- Fixes the rear end of an exoskeleton's left pelvic tube on top of the cross member behind the wearer. Five are needed a year.
- Datum: the tube's axis, which runs crosswise here. The tube is 25 mm in diameter, with two upright 6 mm holes 24 mm apart.
- The cross member is a 40 x 35 mm box that runs parallel to the tube. Its top face is 14.5 mm below the axis, and its front face 7.7 mm behind it. Two M6 threads in a bar under its 2.3 mm top wall are 52 mm apart, 21.5 mm behind the axis, and centred on the tube's two holes.
- Load: the hip's torque, 118 N m at peak, tries to turn the tube about its own axis.
- The tube must come out for service.
- Dry, indoors.

The tube mustn't turn, yet it has to come out. I pinch it and pin it: a 70 mm long sleeve, bored 25.2 mm and slit to the rear, closes with two M6 screws, and two 6 mm pins go through sleeve and tube. At the peak each pin end carries 118 / (4 x 0.0125) = 2.4 kN, against 13.

Behind the bore an ear sits flat on the member. The two mounting screws are sunk so deep that their heads clamp only the half below the slit. The upper half stays free to pinch, and the tube can be released without lifting the sleeve.

The torque tips the sleeve on the ear's rear edge, about 9.5 mm from the screws. That is some 6 kN a screw; an 8.8 M6 is proved to 11.6.

Walls this thick need no more than 6061. For five a year it is milled from both ends.

The model, in build123d:

```python
"""Left rear sleeve. The tube's axis is z, with the origin midway along the sleeve; y is up, -x is the rear and +z the inner end."""

import math
from build123d import *

LEAD_IN = 0.5
LEVER_AT = 39
LEVER_W = 35
KNUCKLE_TO = LEVER_AT + LEVER_W / 2
CLEAR = {3: 3.4, 4: 4.5, 5: 5.5, 6: 6.6}
SLIT_W = 2
POST_H = 41
HOOP_PIN_D, SLEEVE_PIN_PITCH = 6, 24  # two pins through sleeve and tube keep the tube from turning
HOOP_D = 25
HOOP_PLAY = 0.2
HOOP_BACK = 245
HOOP_Z = KNUCKLE_TO + POST_H / 2
SLEEVE_D, SLEEVE_L, SLEEVE_EAR, SLEEVE_EAR_TOP, PINCH_X, PINCH_PITCH, MOUNT_PITCH = 32, 70, 33, 9, -24, 24, 52
SLEEVE_BLEND = 6.5
SEAM_AT, SEAM_W, SEAM_DEPTH, SEAM_ARC, SEAM_RUN_OUT = 12, 1, 0.5, (-45, 100), 10  # a shallow groove part of the way round, near the inner end
BEAM_X = -270
BEAM_Z = 45
OUTER_BEAM = 35
MOUNT_X, MOUNT_SEAT, MOUNT_COUNTERBORE = 3.5, -7, 11


def rounded(corners):
    """A face from corners (x, y) or (x, y, radius)."""
    face = Face(Wire.make_polygon([c[:2] for c in corners]))
    for x, y, radius in (c for c in corners if len(c) == 3):
        face = face.fillet_2d(radius, [face.vertices().sort_by_distance((x, y, 0))[0]])
    return face if face.normal_at().Z > 0 else -face


def rod(d, start, end):
    """A round tool from one point to another: a drilled hole."""
    way = Vector(end) - Vector(start)
    return Solid.make_cylinder(d / 2, way.length, Plane(start, z_dir=way))


def across(d, z, axis, reach=30):
    """A hole at height z: right through along "x" or "y", or from the middle outward along "-x" or "+y"."""
    out = Vector(reach, 0, 0) if "x" in axis else Vector(0, reach, 0)
    return rod(d, Vector(0, 0, z) - out * ("+" not in axis), Vector(0, 0, z) + out * ("-" not in axis))


def mouth(d, at, inward, size=LEAD_IN):
    """The lead-in chamfer of a bore."""
    return Solid.make_cone(d / 2 + size, d / 2 - size, 2 * size, Plane(at, z_dir=inward))


SLEEVE_MOUNT_X = BEAM_X + MOUNT_X + HOOP_BACK


def sleeve_foot(beam):
    return HOOP_Z - BEAM_Z - beam / 2


def sleeve_outline(beam):
    foot, r = -sleeve_foot(beam), SLEEVE_D / 2
    heel = [(-r / 2, foot), (0, -r)] if foot < -r else [(0, foot)]
    with BuildSketch() as outline:
        Circle(r)
        add(rounded([(0, 0), (0, SLEEVE_EAR_TOP), (-SLEEVE_EAR, SLEEVE_EAR_TOP, 2), (-SLEEVE_EAR, foot, 2), *heel]))
        for y in (y for y in (SLEEVE_EAR_TOP, foot) if abs(y) < r):
            fillet(outline.vertices().sort_by_distance((-math.sqrt(r * r - y * y), y, 0))[0], SLEEVE_BLEND)
    return outline.sketch


SEAM_PATH_R = SLEEVE_D / 2 - SEAM_DEPTH + SEAM_RUN_OUT
beam = OUTER_BEAM
inner_end = 1

with BuildPart() as sleeve:
    extrude(sleeve_outline(beam), SLEEVE_L / 2, both=True)
    Hole((HOOP_D + HOOP_PLAY) / 2)
    add([mouth(HOOP_D + HOOP_PLAY, (0, 0, side * SLEEVE_L / 2), (0, 0, -side)) for side in (-1, 1)], mode=Mode.SUBTRACT)
    with Locations((-SLEEVE_EAR, 0, 0)):
        Box(2 * SLEEVE_EAR, SLIT_W, SLEEVE_L, mode=Mode.SUBTRACT)
    with BuildSketch(Plane.XY.offset(inner_end * (SLEEVE_L / 2 - SEAM_AT))):
        SlotArc(Edge.make_circle(SEAM_PATH_R, Plane.XY, *SEAM_ARC), 2 * SEAM_RUN_OUT)
    extrude(amount=SEAM_W / 2, both=True, mode=Mode.SUBTRACT)
    for side in (-1, 1):
        pinch, mount = side * PINCH_PITCH / 2, side * MOUNT_PITCH / 2
        add(across(HOOP_PIN_D, side * SLEEVE_PIN_PITCH / 2, "y"), mode=Mode.SUBTRACT)
        add([rod(6, (PINCH_X, 0, pinch), (PINCH_X, -SLEEVE_D, pinch)), rod(CLEAR[6], (PINCH_X, 0, pinch), (PINCH_X, SLEEVE_D, pinch))], mode=Mode.SUBTRACT)
        add([rod(d, (SLEEVE_MOUNT_X, SLEEVE_D, mount), (SLEEVE_MOUNT_X, floor, mount)) for d, floor in ((CLEAR[6], -SLEEVE_D), (MOUNT_COUNTERBORE, MOUNT_SEAT))], mode=Mode.SUBTRACT)

result = sleeve.part
```
